The wire feed of our nail machine is driven by a crank pin on the front end of a shaft, at 763 rpm. The pin's throw sets the nail's length. The setter must be able to put it anywhere from 16.9 to 24 mm with a spanner, without new parts.

Measured from the shaft's end:
- Shaft: 39.97 mm, free for 17 mm back to a bronze bush of 50 mm outside. This part also keeps the shaft from sliding back, with 0.2 mm of play to the bush.
- Timing: a 6 mm cross pin, 60 long, 8 mm back. Seen from the front, the line of throw lies 24° clockwise from it.
- Crank pin: an M10 screw with a DIN 508 nut for T-slot 12. Its 24 mm spacer seats on a face 25 mm ahead.
- Room: 52 mm radius.

The wire takes 1 kN at the carriage; through rocker arms of 108 and 90 mm that makes 1.2 kN at the pin. Build rate: 120 a year.

A T-slot right across the face gives any throw without steps, and the nut slides in from the rim. The slot has a 12 mm throat and a head room of 19 × 8 mm. The disc is 90 mm across: at 24 mm of throw the 18 mm nut ends at 33 mm radius, well inside the rim.

I turn the disc from C45, then mill the slot and drill for the cross pin in a jig.

The pin's load turns the disc on its shaft with 1,200 N × 24 mm = 29 N m, back and forth at every turn. A loose fit would hammer itself wider, so the bore is 39.92 mm and is shrunk on with 0.05 mm of interference. The cross pin then only sets the timing.

The bore is blind and 16.8 mm deep, with 5 mm of steel left between it and the slot. The hub is 64 mm across and reaches to 0.2 mm from the bush, whose whole end it covers.

The part in build123d (millimetres):

```python
"""Feed disc.  The origin lies on its face, and the slot runs along y"""

from build123d import *

PLAY = 0.05  # here the interference of the shrink fit
TIGHT = 0.03
T_SLOT = 12, 19, 12, 20  # DIN 650, size 12: widths of throat and head room, and their depths
POSE = 108  # the middle of the feed stroke
FEED_END = POSE + 90
CUT_AT = 222
SIDE_D = 40
SIDE_X = (-363, 127)
CROSS_PIN_X = -355
ROCKER_AT = (-490, -135)
ROCKER_IN = 90
DISC_T = 41.8
BALL_W = 16
BALL_SPACER = 4
X, Y, Z = Vector(1, 0, 0), Vector(0, 1, 0), Vector(0, 0, 1)
ADD = Mode.ADD
CUT = Mode.SUBTRACT


def both(half, middle=0):
    return middle - half, middle + half


def oblong(us, vs, r=0):
    return [(us[0], vs[0], r), (us[1], vs[0], r), (us[1], vs[1], r), (us[0], vs[1], r)]


LINK_X = ROCKER_AT[0] + ROCKER_IN
DISC_X = LINK_X + BALL_W / 2 + BALL_SPACER  # the feed disc's face


def across(axis, at):
    return Plane.YZ.offset(at) if axis == X else Plane.XZ.offset(-at) if axis == Y else Plane.XY.offset(at)


def outline(corners, plane=Plane.XY):
    """A polygon; a third number rounds its corner."""
    with BuildSketch(plane) as sketch:
        Polygon(*[c[:2] for c in corners], align=None)
        for u, v, r in (c for c in corners if len(c) > 2 and c[2]):
            fillet(sketch.vertices().sort_by_distance((u, v, 0))[0], r)
    return sketch.sketch


def prism(axis, corners, span, mode=ADD):
    extrude(outline(corners, across(axis, min(span))), abs(span[1] - span[0]), dir=axis, mode=mode)


def slab(axis, us, vs, span, mode=ADD, r=0):
    prism(axis, oblong(us, vs, r), span, mode)


def turned(profile, mode=ADD, axis=Z):
    """A profile of (radius, length) turned about an axis through the origin."""
    plane = Plane.YX if axis == X else Plane.XY if axis == Y else Plane.XZ
    revolve(outline(profile, plane), Axis((0, 0, 0), axis), mode=mode)


bore = (SIDE_D - TIGHT - PLAY) / 2  # shrunk onto the shaft; the cross pin only times it
with BuildPart() as disc:
    turned([(0, 0), (45, 0), (45, 25), (32, 25), (32, DISC_T), (bore, DISC_T), (bore, SIDE_X[0] - DISC_X), (0, SIDE_X[0] - DISC_X)], axis=X)
    slab(Y, (0, T_SLOT[2]), both(T_SLOT[0] / 2), both(50), CUT)
    slab(Y, T_SLOT[2:], both(T_SLOT[1] / 2), both(50), CUT)
    with Locations(Pos(CROSS_PIN_X - DISC_X, 0, 0) * Rot(FEED_END - CUT_AT - 90, 0, 0)):
        Cylinder(3, 80, mode=CUT)

result = disc.part
```
